Rolled belts press against two upright strips inside a belt tray. This part is the soft skin of such a strip; with two per tray, 4,000 are needed a year.

- The strip is a 3 mm board, 284.6 mm long and 50.5 mm high, standing on the tray's floor. Its top edge and the face towards the belts are in view. The other face is glued to a lined wall on one strip and hidden under a ramp on the other.
- The side liners are 286 mm apart, so a small gap is left at each end of the board. It should not show.
- Four dividers of 3 mm board cross the strip at ±29 and ±87 mm from its middle. They touch it from the floor up to 47 mm and must be glued to it board to board.
- No seam on the top edge, where fingers and buckles rub.

One piece of 0.5 mm polyester suede is folded over the top and runs down both faces to the floor. The top edge has no seam, and the cut edges end against the floor, so they need no turn-in.

The skin is 285.6 mm long. It runs 0.5 mm past the board at each end and closes the gap to the side liner, with 0.4 mm of play left in total.

Glue on suede holds only as well as its nap, so I slit the skin at each divider. The slits are 3.4 mm wide and 47.5 mm high in both faces, just above the dividers' contact. Over the top the suede stays whole, and this keeps the five panels in one piece that can be placed in one go.

A laser cuts outline and slits together and seals the edges. The skin is then folded on the board by hand.

The part in OpenSCAD (millimetres):

```openscad
// Rail lining.

$fn = 96;

LENGTH = 300;
SLOTS = 5;
RAIL_HEIGHT = 51;  // rear strip and cross wall, above the floor
DIVIDER_HEIGHT = 50;
WALL = 4;  // MDF inside the walls
BOARD = 3;  // MDF inside base, rails, dividers and ramp
CARD = 1;  // card inside and behind the liners
SKIN = 0.5;  // leather and suede
FOLD = 0.5;  // inside radius of every fold; the boards' edges are sanded to it but drawn sharp
LEAD_IN = 2.5;  // chamfer at a notch's mouth
PLAY = 0.4;  // round the base, at the ends of the insert's suede, and in a notch
BOX_LENGTH = LENGTH - 2 * SKIN;
COVERED = BOARD + 2 * SKIN;
PAD = CARD + 2 * SKIN;
ROUND = FOLD + SKIN;  // outside radius of a fold
OPEN_LENGTH = BOX_LENGTH - 2 * (WALL + SKIN);
IN_LENGTH = OPEN_LENGTH - 2 * PAD;
SUEDE_LENGTH = IN_LENGTH - PLAY;  // runs on past the ends of rails and ramp, and closes their joints
DIVIDERS = [for (i = [1 : SLOTS - 1]) (i - SLOTS / 2) * (IN_LENGTH + COVERED) / SLOTS];
EPS = 0.01;

// Upright strip's section, lying along x, with both corners rounded at its top.
module section(height, thickness, radius) {
    hull() {
        square([height - radius, thickness]);
        for (y = [radius, thickness - radius])
            translate([height - radius, y])
                circle(r = radius);
    }
}

// Suede folded over a board's top and down both faces; its cut edges lie against floor and side liners.
module saddle(length, height) {
    rotate([90, 0, 90])
        linear_extrude(height = length, center = true)
            difference() {
                translate([0, -SKIN])
                    section(height, COVERED, ROUND);
                translate([-EPS, 0])
                    section(height - SKIN + EPS, BOARD, FOLD);
            }
}

// slits, so that the joints are glued board to board
slit_height = DIVIDER_HEIGHT - LEAD_IN;

module slits() {
    for (x = DIVIDERS)
        translate([x - (BOARD + PLAY) / 2, -EPS, -SKIN - EPS])
            cube([BOARD + PLAY, slit_height + EPS, COVERED + 2 * EPS]);
}

difference() {
    saddle(SUEDE_LENGTH, RAIL_HEIGHT);
    slits();
}
```
